Design one side half of the body shell of an 11 kg hand-held spot welder, the one opposite the control panel.
- Datum: x back from the tips' axis, z up from the bench, y from the middle plane, where it meets the other half.
- Five 3.5 mm screws come through the other half at (x, z) = (288, 155.5), (406, 145.5), (460, 99.5), (460, 25), (341, 14).
- It meets a metal head down an upright edge at x 171 to z 114.5, back to x 180, then along a seam to (242, 6.5). M3 threads in the head: (185, 128.5) and (185, 143.5) in a face at y 34, (251, 13.5) in one at y 39.4.
- Inside: a core 70 wide and 84 high, x 179 to 359, centred at z 63; a heat sink out to y 38, x 364 to 434; a 5 mm tie rod beside the core at y 42.5, z 63; a steel plate behind the core out to y 47, x 359 to 364.
- It holds a microswitch (screws at x 187.5 and 200.5, z 150.8), pressed from above at x 198 by a finger on the clamping lever, and an 11 mm cord leaving at x 479, z 120.
- It forms half the carrying handle. The clamping lever lands on the handle at x 277 with up to 300 N.
- Mains inside, spatter outside. 3,000 a year.

Mains parts and spatter call for an insulating, flame-retardant shell, and 3,000 a year pays for a mould. I choose ABS V0 with 2.5 mm walls, parted on the middle plane so that the half draws straight off.

Each screw boss has a 2.9 mm pilot hole and is cored from outside, which avoids a thick lump that would sink. A 6 mm spigot, 1.5 mm high, on each boss locates the other half.

The bridge handle is 32 mm across over both halves and leaves about 31 mm under its middle for fingers. A cross rib stands inside it where the lever lands.

Ribs beside the core stop 0.3 mm short of it, so they steady the core without being forced apart. Ribs below stop 0.5 mm short at the middle plane, but their draft leaves only 0.1 mm at the core's edge, which moulding tolerance can use up. Their tops must come down by 0.4 mm before the mould is cut. Six slots of 55 × 2.5 mm beside the heat sink let air through.

Bosses for the switch, and a saddle with two bosses for the cord clamp, are moulded in. This half can therefore be fitted out before the other closes it.

The model, in FreeCAD:

```python
"""Back case."""

import FreeCAD as App
import Part
from FreeCAD import Vector
from math import copysign, radians, sqrt, tan

DRAFT = 1
LEVER_PIVOT = Vector(166.5, 0, 173.5)
BULKHEAD_X = 29.5
BULKHEAD_T = 4.5
PULL_X = 1.5
DISCS_L = 55.3
WASHER_T = 1.6
SEAT_T = 2
POINTER_T = 0.8
NUT_L = 18
NUT_OUT = 1.2
PULL_EYE = BULKHEAD_X - WASHER_T - PULL_X
PULL_STEM = WASHER_T + BULKHEAD_T + SEAT_T + DISCS_L + POINTER_T + NUT_OUT
LEVER_RIBS = [(PULL_X + PULL_EYE + PULL_STEM + NUT_L, 6), (155, 7), (180, 5), (203, 2)]  # the first carries the pad that lands on the handle
SWITCH_X = 194
SWITCH_Z = 150.8
SWITCH_T = 5.3
SWITCH_SCREWS = [(SWITCH_X + x, SWITCH_Z) for x in (-6.5, 6.5)]
DECK_Z = 114.5
BASE_Z = 6.5
SEAM_X, SEAM_ANGLE, NECK_X = 180, 30, 171
TAB_PAD_Y = 34
TAB_SEAT = 35.7
TAB_SCREWS = [(185, 128.5), (185, 143.5)]
TAB_PAD = [(178, 122, 5), (192, 122, 5), (192, 150, 5), (178, 150, 5)]
TOE_SCREW, TOE_Y, TOE_SEAT = (251, 13.5), 39.5, 47
CORE_Z = 63
LEG = 14
WALL, CASE_HALF, SEAM_GAP = 2.5, 50, 0.3
CORD_D = 11
CORD_X = 479
CORD_Z = 120
GROMMET_D = 14
GRIP_X = 446
GRIP_PITCH = 20
BODY = [(150, BASE_Z, 6), (472, BASE_Z, 7), (472, 117, 6), (150, DECK_Z, 6)]
KEEL = [(280, 0, 4), (462, 0, 4), (462, 20, 4), (272, 20, 4)]
SHOULDER = [(328, 100, 6), (328, 141.5, 6), (471, 131, 6), (471, 100, 6)]
SHOULDER_FLANK = [(49, 90, 0), (49, 131, 8), (25, 150, 0)]
BACK_FLANK = [(55, 40, 0), (55, 109, 0), (-4, 144, 0)]
HANDLE = [(186, 104, 8), (186, 158, 9), (205, 166, 50), (258, 169.5, 300), (340, 158, 500), (425, 136, 8), (425, 118, 8), (338, 118, 8),
          (338, 139, 4), (280, 147.5, 400), (214, 149, 12), (214, 104, 8)]
HUMP = [(370, 122, 5), (395, 154, 5), (425, 161.5, 5), (475, 143.5, 5), (CORD_X, 131, 20), (CORD_X, 107, 5), (370, 107, 5)]
HUMP_RECESS = [(421, 136, 2), (473, 132.5, 2), (471, 140, 2), (426, 155.5, 3), (413, 150, 2)]
POST = [(150, 100, 5), (240, 100, 5), (240, 111, 5), (214, 124, 24), (211, 147, 12), (199, 159, 6), (150, 159, 5)]
POST_PLAN = [(140, 33.7, 0), (197, 33.7, 15), (250, 15, 0)]
RAMP = [(150, 100, 5), (252, 100, 5), (252, 112, 5), (226, 115, 20), (212, 132, 5), (150, 132, 5)]
RAMP_FLANK = [(49, 90, 0), (49, 109, 4), (5, 127, 0)]
HANDLE_HALF = 16
CASE_SCREWS = [(288, 155.5), (406, 145.5), (460, 99.5), (460, 25), (341, 14)]  # the bosses keep clear of the walls


def outline(corners, inset=0):
    """A closed wire from corners (u, v, radius), moved in by inset."""
    points = [Vector(u, v, 0) for u, v, _ in corners]
    following = points[1:] + points[:1]
    ways = [(b - a).normalize() for a, b in zip(points, following)]
    spin = copysign(1, sum(a.cross(b).z for a, b in zip(points, following)))
    edges = []
    first = here = None
    for i, (_, _, radius) in enumerate(corners):
        before, after = ways[i - 1], ways[i]
        turn, along = before.cross(after).z, before.dot(after)
        corner = points[i] + (after - before) * (spin * inset / turn)
        if radius:  # outer corners tighten as the outline moves in, inner ones widen
            radius -= inset * copysign(1, spin * turn)
        reach = radius * abs(turn) / (1 + along)
        start = corner - before * reach
        if i:
            edges.append(Part.LineSegment(here, start).toShape())
        else:
            first = start
        here = start
        if radius:
            middle = corner + (after - before).normalize() * (radius * (sqrt(2 / (1 + along)) - 1))
            here = corner + after * reach
            edges.append(Part.Arc(start, middle, here).toShape())
    edges.append(Part.LineSegment(here, first).toShape())
    return Part.Wire(edges)


def oblong(u0, u1, v0, v1, radius=0):
    return [(u0, v0, radius), (u1, v0, radius), (u1, v1, radius), (u0, v1, radius)]


def prism(place, corners, length, taper=0, inset=0):
    """An outline drawn out from a place, narrowing by taper."""
    base = outline(corners, inset)
    if taper:
        end = outline(corners, inset + length * tan(radians(taper)))
        end.translate(Vector(0, 0, length))
        body = Part.makeLoft([base, end], True, True)
    else:
        body = Part.Face(base).extrude(Vector(0, 0, length))
    body.Placement = place
    return body


def side(y):
    """The side view, y out from the middle toward the viewer."""
    return App.Placement(Vector(0, -y, 0), App.Rotation(Vector(1, 0, 0), 90))


def plan(corners, inset=0):
    """All that lies inside a plan's half widths."""
    edge = [(x, inset - half, radius) for x, half, radius in corners]
    return prism(App.Placement(), [*edge, (edge[-1][0], 5, 0), (edge[0][0], 5, 0)], 220)


def flank(corners, x, slope, inset=0):
    """All that lies inside a flank, given at x, which rises toward the rear by slope."""
    edge = [(-half, z, radius) for half, z, radius in corners]
    place = (App.Placement(Vector(x, 0, DECK_Z), App.Rotation(Vector(0, 1, 0), -slope))
             * App.Placement(Vector(-200, 0, -DECK_Z), App.Rotation(Vector(1, 1, 1), 120)))
    return prism(place, [*edge, (10, edge[-1][1], 0), (10, edge[0][1], 0)], 400, inset=inset)


def slab(corners, half, edge, inset=0, trim=None, taper=DRAFT):
    """The near half of a body: its side view drawn out with draft, trimmed, and rounded at its outer edges."""
    body = prism(side(0), corners, half - inset, taper, inset)
    if trim is not None:
        body = body.common(trim)
    if edge:
        body = body.makeFillet(max(edge - inset, 0.8), [e for e in body.Edges if e.BoundBox.YMax < -1])
    return body


def peg(at, y0, y1, d, taper=DRAFT):
    """A cone across the gun at (x, z): d at y0 toward the viewer, narrowing on its way to y1."""
    end = d - 2 * abs(y1 - y0) * tan(radians(taper))
    cone = Part.makeCone(d / 2, end / 2, abs(y1 - y0))
    cone.Placement = App.Placement(Vector(at[0], -y0, at[1]), App.Rotation(Vector(1, 0, 0), copysign(90, y1 - y0)))
    return cone


def seam(z):
    return SEAM_X + (DECK_Z - z) * tan(radians(SEAM_ANGLE))


def case_body(inset):
    body = slab(SHOULDER, 60, 4, inset, flank(SHOULDER_FLANK, SHOULDER[0][0], -4.5, inset))
    body = body.common(flank(BACK_FLANK, SHOULDER[0][0], 15, inset))
    parts = [
        slab(BODY, CASE_HALF, 4, inset),
        slab(KEEL, 36, 3, inset),
        slab(HANDLE, HANDLE_HALF, 6, inset),
        slab(HUMP, HANDLE_HALF, 3.5, inset),
        slab(POST, 45, 3, inset, plan(POST_PLAN, inset)),
        slab(RAMP, 60, 0, inset, flank(RAMP_FLANK, SEAM_X, 4, inset)),
        slab(TAB_PAD, TAB_PAD_Y + WALL, 0, inset, taper=0) if inset else slab(TAB_PAD, TAB_PAD_Y + 3.5, 1, -0.6),
    ]
    return body.multiFuse(parts).removeSplitter()


def case_outside():
    """A solid half of the case, on the near side, before it is mirrored."""
    neck, deck = NECK_X + SEAM_GAP, DECK_Z + SEAM_GAP
    case = case_body(0).common(
        prism(side(0), [(seam(-5) + SEAM_GAP, -5, 0), (500, -5, 0), (500, 200, 0), (neck, 200, 0), (neck, deck, 0), (seam(deck) + SEAM_GAP, deck, 0)], 60, 0.6)
    )
    for at in CASE_SCREWS:
        case = case.cut(peg(at, 13, 55, 7.2, -0.6))
    for at, y, seat, d in (*((at, TAB_PAD_Y, TAB_SEAT, 8.5) for at in TAB_SCREWS), (TOE_SCREW, TOE_Y, TOE_SEAT, 6.4)):
        case = case.cut(peg(at, seat, 55, d, -DRAFT))
        case = case.cut(peg(at, y, 55, 3.4, -DRAFT))
    case = case.cut(prism(side(HANDLE_HALF - 0.8), HUMP_RECESS, 1, -5))
    for z in (20, 26, 32, 92, 98, 104):  # vents beside the heat sink
        case = case.cut(prism(side(CASE_HALF - WALL), oblong(385, 440, z, z + 2.5, 1), 4, -3))
    return case


def case_room():
    """The inside of that half, less its bosses and ribs."""
    room = case_body(WALL)
    room = room.fuse(slab(oblong(160, 183, 150, 165, 2), 14, 1))  # notch for the crank on the lever's pin
    room = room.fuse(slab(oblong(SWITCH_X, SWITCH_X + 9, 156, 170, 1.5), 3.5, 1))  # hole for the lever's finger; the plunger lies 4 mm down in it
    top = Vector(CORD_X - 6, 0, CORD_Z + GROMMET_D / 2)
    bottom = Vector(CORD_X - 6, 0, CORD_Z - GROMMET_D / 2)
    arc = Part.Arc(top, Vector(CORD_X - 6, -GROMMET_D / 2, CORD_Z), bottom)
    grommet = Part.Face(Part.Wire([arc.toShape(), Part.LineSegment(bottom, top).toShape()])).extrude(Vector(12, 0, 0))
    room = room.fuse(grommet)
    for at in CASE_SCREWS:
        room = room.cut(peg(at, 0, 55, 10.6, -0.6))
    room = room.cut(prism(side(TOE_Y), oblong(TOE_SCREW[0] - 5, TOE_SCREW[0] + 5, 0, TOE_SCREW[1] + 5, 4), 10, -DRAFT))
    landing = LEVER_PIVOT.x + LEVER_RIBS[0][0] - 1
    room = room.cut(prism(side(0), oblong(landing, landing + 1.5, 140, 175), HANDLE_HALF, -0.6))  # rib under the lever's pad
    for x in (270, 320):  # ribs under and beside the core
        room = room.cut(prism(side(0), oblong(x + 0.2, x + 1.2, 0, CORE_Z - 3 * LEG - 0.5), 49, -0.6))
        for z0, z1 in ((0, 45), (81, 125)):
            room = room.cut(prism(side(2.5 * LEG + 0.3), oblong(x, x + 1.4, z0, z1), 14, -0.6))

    # saddle and bosses of the cord grip; bosses of the switch
    bosses = [(GRIP_X, CORD_Z + s * GRIP_PITCH / 2) for s in (-1, 1)]
    room = room.cut(prism(side(CORD_D / 2), oblong(GRIP_X - 0.7, GRIP_X + 0.7, bosses[0][1], bosses[1][1]), 45, -0.6))
    for at in bosses:
        room = room.cut(peg(at, 0, 55, 6, -0.6))
    for at in bosses:
        room = room.fuse(peg(at, 0, 10, 2.4, 0.5))
    x, z = SWITCH_SCREWS[0]
    room = room.cut(prism(side(4.5), oblong(x - 1, x + 1, z, z + 6), 30, -0.6))
    for at in SWITCH_SCREWS:
        room = room.cut(peg(at, SWITCH_T / 2, 49, 5.8, -0.6))
    for at in SWITCH_SCREWS:
        room = room.fuse(peg(at, SWITCH_T / 2, SWITCH_T / 2 + 9, 2.3, 0.5))
    return room


def case_half():
    case = case_outside().cut(case_room())
    for at in CASE_SCREWS:  # spigots that locate the other half
        case = case.fuse(peg(at, 0, -1.5, 6))
    for at in CASE_SCREWS:  # screw holes, through spigot and boss
        case = case.cut(peg(at, -1.5, 14, 2.926, 0.5))
    return case.removeSplitter()


result = case_half().mirror(Vector(0, 0, 0), Vector(0, 1, 0))
Part.show(result)
```
